The frame of a fanless servo motor grips the stator, joins two end brackets and gives off heat. Datum: its front face.
- Stator: 116.1 mm across, from 5 to 60 mm, pushed in from the front. It reacts 28.5 N m, also when 80 K warmer; a 4 x 4 x 50 key lies in its rim at 285°, seated at 55.5 mm radius.
- Bracket spigots: 116 mm at the front, 112 mm at the rear, at 77 mm.
- Four M5 tie bolts at ±56, ±34 mm run through.
- Four M8 screw heads in front, on a 145 mm circle at 45°, need a driver from behind.
- On top, 65 mm up: a terminal box 44 mm wide, with M3 screws ±15.9 mm round 55 mm; an 18 x 9 mm lead bushing at 66 mm; an M4 earth screw at 37.5 mm, 6 mm off centre.
- 2,000 a year.

One section serves the whole length, so the frame is a sawn piece of aluminium extrusion. Aluminium also spreads the heat. The 130 mm square has a scoop at each corner, which lets a driver reach the M8 screws, and shallow grooves. The top ones start 25 mm from the middle, clear of the terminal box's seal.

The bore is 116 mm and is shrunk 0.1 mm onto the stator. That grip fades when warm, so a broached keyway takes a key, at about 7 MPa. Behind the stator the bore steps down to 112 mm, which stops the stack and centres the rear bracket. Both spigot bores and the stator's seat are turned in one chucking.

The wall is 7 mm at the middle of each side and just under 5 mm inside the tie bolts. The terminal box's holes are 7 mm deep and blind. The lead slot lies behind the stack.

The part in CadQuery (millimetres):

```python
"""Motor frame."""

import math
import cadquery as cq

AT_MOTOR = 157
MOTOR_W = 130
SCOOP_AT = 43
SCOOP_R = 10
MOTOR_EDGE_R = 2
GROOVE_W, GROOVE_DEPTH, GROOVE_R, SIDE_GROOVES, TOP_GROOVES = 2, 1.5, 0.8, (20.7, 26), (26, 32, 38)
BRACKET_T = 11
FRAME_L = 77
FRAME_REAR_BORE = 112
TIE_X, TIE_Y, TIE_HOLE_D = 56, 34, 5.5
STATOR_D = 116
STATOR_KEY = 4
STATOR_KEY_DEPTH = 2.5
STATOR_KEY_ANGLE = 285
KEYWAY_PLAY = 0.02
STACK_L = 55
AT_STATOR = 173
AT_FRAME = AT_MOTOR + BRACKET_T
AT_STATOR_END = AT_STATOR + STACK_L
POWER_SHELL = (34.9, 41.3, 31.8, 31)  # MS3102 size 22: barrel, flange, hole pitch, rear body
AT_POWER = 223
LEAD_SLOT_L, LEAD_SLOT_W, AT_LEAD_SLOT, AT_EARTH, EARTH_X = 18, 9, 234, 205.5, -6
BOX_HOLE_L = 7


def polar(radius, angle):
    return radius * math.cos(math.radians(angle)), radius * math.sin(math.radians(angle))


def corners(x, y):
    return [(x, y), (-x, y), (-x, -y), (x, -y)]


TIE_SPOTS = corners(TIE_X, TIE_Y)
POWER_SCREW_SPOTS = corners(POWER_SHELL[2] / 2, POWER_SHELL[2] / 2)


def radial(angle, distance, z):
    """A workplane whose normal points away from the axis; its y runs to the rear."""
    return cq.Workplane(cq.Plane((*polar(distance, angle), z), (*polar(1, angle + 90), 0), (*polar(1, angle), 0)))


def grooves(spots, x_size, y_size):
    """Cutters for grooves along the frame, centred on its faces, with rounded roots."""
    return cq.Workplane("XY").pushPoints(spots).rect(x_size, y_size).extrude(FRAME_L).edges("|Z").fillet(GROOVE_R)


def motor_body(top_grooves=(), side_grooves=()):
    """The motor's outline: a square with a scoop for a screw head at each corner, and its grooves."""
    half = MOTOR_W / 2
    scoop_w = 2 * (half - SCOOP_AT)
    inner = SCOOP_AT + 1
    body = (
        cq.Workplane("XY")
        .rect(MOTOR_W, MOTOR_W)
        .extrude(FRAME_L)
        .cut(cq.Workplane("XY").pushPoints(corners(half, half)).rect(scoop_w, scoop_w).extrude(FRAME_L))
        .edges("|Z and (>X or <X or >Y or <Y)")
        .fillet(MOTOR_EDGE_R)
        .edges(cq.selectors.BoxSelector((-inner, -inner, 0), (inner, inner, FRAME_L)))
        .fillet(SCOOP_R)
    )
    top_spots = [p for x in top_grooves for p in corners(x, half)]
    side_spots = [p for y in side_grooves for p in corners(half, y)]
    return body.cut(grooves(top_spots, GROOVE_W, 2 * GROOVE_DEPTH)).cut(grooves(side_spots, 2 * GROOVE_DEPTH, GROOVE_W))


FRAME_BORE = [
    (0, 0),
    (STATOR_D + 1, 0),
    (STATOR_D, 0.5),
    (STATOR_D, AT_STATOR_END - AT_FRAME),
    (FRAME_REAR_BORE, AT_STATOR_END - AT_FRAME),
    (FRAME_REAR_BORE, FRAME_L - 0.5),
    (FRAME_REAR_BORE + 1, FRAME_L),
    (0, FRAME_L),
]
FRAME_HOLE_L = 13
KEY_SEAT_R = STATOR_D / 2 - STATOR_KEY_DEPTH
KEYWAY_TOP = KEY_SEAT_R + STATOR_KEY + 0.3

bore = cq.Workplane("XZ").polyline([(d / 2, z) for d, z in FRAME_BORE]).close().revolve(360, (0, 0), (0, 1))

result = (
    motor_body(TOP_GROOVES, SIDE_GROOVES)
    .cut(bore)
    .copyWorkplane(cq.Workplane("XY"))
    .pushPoints(TIE_SPOTS)
    .circle(TIE_HOLE_D / 2)
    .cutThruAll()
    .copyWorkplane(radial(90, MOTOR_W / 2, AT_POWER - AT_FRAME))
    .pushPoints(POWER_SCREW_SPOTS)
    .circle(3 / 2)
    .cutBlind(-BOX_HOLE_L)
    .copyWorkplane(radial(STATOR_KEY_ANGLE, KEYWAY_TOP, FRAME_L / 2))
    .rect(STATOR_KEY + KEYWAY_PLAY, FRAME_L)
    .cutBlind(-2 * STATOR_KEY)
    .copyWorkplane(radial(90, MOTOR_W / 2, AT_EARTH - AT_FRAME))
    .pushPoints([(EARTH_X, 0)])
    .circle(4 / 2)
    .cutBlind(-FRAME_HOLE_L)
    .copyWorkplane(radial(90, MOTOR_W / 2, AT_LEAD_SLOT - AT_FRAME))
    .slot2D(LEAD_SLOT_L, LEAD_SLOT_W)
    .cutBlind(-FRAME_HOLE_L)
)
```
